Design the sliding jaw of a small parallel gripper: it is driven by a cam and carries a finger. Heights are from the floor of its track, distances from the gripper's middle with the jaw shut.

The track is a hard anodised T-slot, 12 mm wide and 8 high, with an opening 8.4 wide through lips 3 mm thick. A flat cam, 5 mm thick, moves up the middle as far as 13.4 mm. Its slanted slot drives a hardened pin, 2.5 × 10 mm, which your jaw holds at height 5.1 and distance 7.5, with up to 82 N along the track and 55 N upwards. The opposite jaw starts at the middle. The cam's screw, with a 4.5 mm head, goes in from above, down the middle, after the jaws.

The finger starts at height 11.5 and is cut right through, 8.1 mm wide, up to 14.8. Above that it has a groove 8.1 mm wide whose floor is 8.5 mm from the middle, and which ends round about an M4 thread at height 18. It grips with 40 N at height 28. The jaw travels 4 mm, a stroke every press cycle, greased. We need 80 a year.

The jaw rubs in its track and takes the cam's push on a thin pin, so I choose 42CrMo4, milled soft, then hardened. The foot is ground afterwards, because its fit decides how far the finger tilts.

The foot is 11.94 × 7.94 mm, 0.06 mm under the track each way, and 14.4 mm long to resist the 40 N acting well above it. It starts 0.2 mm from the middle, clear of the other jaw.

A 5.3 mm slot makes the jaw a fork over the cam, so the pin is held on both sides. Above the cam, a 1.2 mm bridge joins the fork's legs again.

From there an 8 mm wide tongue, 3.5 mm thick, keys into the finger's groove, and one M4 screw passes through it. Even if the whole moment crossed the screw hole, it would be 40 × 10 mm / 7.1 mm³, about 56 MPa.

The part in build123d (millimetres):

```python
"""Base jaw, shut. Z = 0 lies 20.5 mm below the track's floor; Y runs outward from the gripper's middle."""

import math
from collections import namedtuple
from build123d import *

G18 = 9.73  # ISO 228 G1/8
TAP_DRILL = {2: 1.6, 2.5: 2.05, 3: 2.5, 4: 3.3, 5: 4.2, 6: 5, G18: 8.8}
CLEAR = {2: 2.4, 2.5: 2.9, 3: 3.4, 4: 4.5, 5: 5.5}
GRIP_H = 30
GRIP_L = 17
GUIDE_L = 14.5
FINGER_Z = 32
FINGER_SCREW = 6.5
TAB_W, TAB_Y, TAB_T = 8, 8.5, 3.5
GRIP_STROKE = 6
GUIDE_FLOOR = 3.5
SLOT_W = 12
SLOT_H = 8
SLIDE_PLAY = 0.06
JAW_INNER, JAW_L, JAW_NOSE, JAW_BRIDGE, FORK_PLAY = 0.2, 14.4, 2.8, 1.2, 0.3
CAM_T = 5
CAM_L = 10.7
CAM_MARGIN = 2.4
PIN_D = 2.5
PIN_Y = 7.5
PIN_PLAY = 0.05  # the pin is set in the hardened jaw with retaining compound
CAM_ROOM = 0.2  # left below the cam at the start of its stroke, and above it at the end
CAM_Z = GRIP_L + CAM_ROOM
PIN_Z = CAM_Z + CAM_MARGIN + GRIP_STROKE
JAW_FORK_Z = CAM_Z + GRIP_STROKE + CAM_L + CAM_ROOM
JAW_FRONT = JAW_FORK_Z + JAW_BRIDGE
Drill = namedtuple("Drill", "at along d depth tapped point", defaults=(0, 118))
X = Vector(1, 0, 0)
Y = Vector(0, 1, 0)
UP = (Align.CENTER, Align.CENTER, Align.MIN)


def facing(origin, z):
    return Plane(origin, z_dir=z).location


def drill(*holes):
    for hole in holes:
        r = (TAP_DRILL[hole.d] if hole.tapped else hole.d) / 2
        with Locations(facing(hole.at, hole.along)):
            Cylinder(r, hole.depth, align=UP, mode=Mode.SUBTRACT)
            if hole.tapped:
                Cylinder(hole.d / 2, hole.tapped, align=UP, mode=Mode.SUBTRACT)
            if hole.point < 180:
                with Locations((0, 0, hole.depth)):
                    Cone(r, 0, r / math.tan(math.radians(hole.point / 2)), align=UP, mode=Mode.SUBTRACT)


def through(at, along, d, length, tapped=False):
    return Drill(at, along, d, length, length if tapped else 0, 180)


def outline(points, plane=Plane.XY, rounds=()):
    """A closed outline; rounds gives (corner, radius)."""
    with BuildSketch(plane) as sketch:
        Polygon(*points, align=None)
        for corner, radius in rounds:
            fillet(sketch.vertices().sort_by_distance((*points[corner], 0))[0], radius)
    return Sketch([f if f.normal_at().dot(plane.z_dir) > 0 else -f for f in sketch.sketch.faces()])


def block(x, y, z, mode=Mode.ADD):
    """A box between the pairs of limits."""
    with Locations((sum(x) / 2, sum(y) / 2, sum(z) / 2)):
        Box(abs(x[1] - x[0]), abs(y[1] - y[0]), abs(z[1] - z[0]), mode=mode)


JAW_FOOT_W, JAW_FOOT_Y = SLOT_W - SLIDE_PLAY, (JAW_INNER, JAW_INNER + JAW_L)
JAW_FOOT_Z = (GRIP_L + GUIDE_FLOOR + SLIDE_PLAY / 2, GRIP_L + GUIDE_FLOOR + SLOT_H - SLIDE_PLAY / 2)
JAW_SCREW_Z = FINGER_Z + FINGER_SCREW
JAW_FORK, JAW_NECK = CAM_T + FORK_PLAY, GRIP_L + GUIDE_L + 0.2
JAW_SCREW_HOLE = through((0, TAB_Y + TAB_T, JAW_SCREW_Z), -Y, CLEAR[4], TAB_T)


def jaw_pin_hole(stock=0):
    return through((JAW_FOOT_W / 2 + stock, PIN_Y, PIN_Z), -X, PIN_D + PIN_PLAY, JAW_FOOT_W + 2 * stock)


stock = 0

top, w = TAB_Y + TAB_T, JAW_FOOT_W / 2 + stock
with BuildPart() as part:
    side = [(JAW_INNER, JAW_FOOT_Z[0]), (top, JAW_FOOT_Z[0]), (top, JAW_SCREW_Z), (TAB_Y, JAW_SCREW_Z), (TAB_Y, JAW_FRONT),
            (JAW_NOSE, JAW_FRONT), (JAW_NOSE, JAW_NECK), (JAW_INNER, JAW_NECK)]
    extrude(outline(side, Plane.YZ), TAB_W / 2, both=True)
    block((-w, w), JAW_FOOT_Y, (JAW_FOOT_Z[0] - stock, JAW_FOOT_Z[1] + stock))
    with Locations(facing((0, TAB_Y, JAW_SCREW_Z), Y)):
        Cylinder(TAB_W / 2, TAB_T, align=UP)
    block((-JAW_FORK / 2, JAW_FORK / 2), (0, GRIP_H), (GRIP_L, JAW_FORK_Z), Mode.SUBTRACT)
    drill(JAW_SCREW_HOLE, jaw_pin_hole(stock))

result = part.part
```
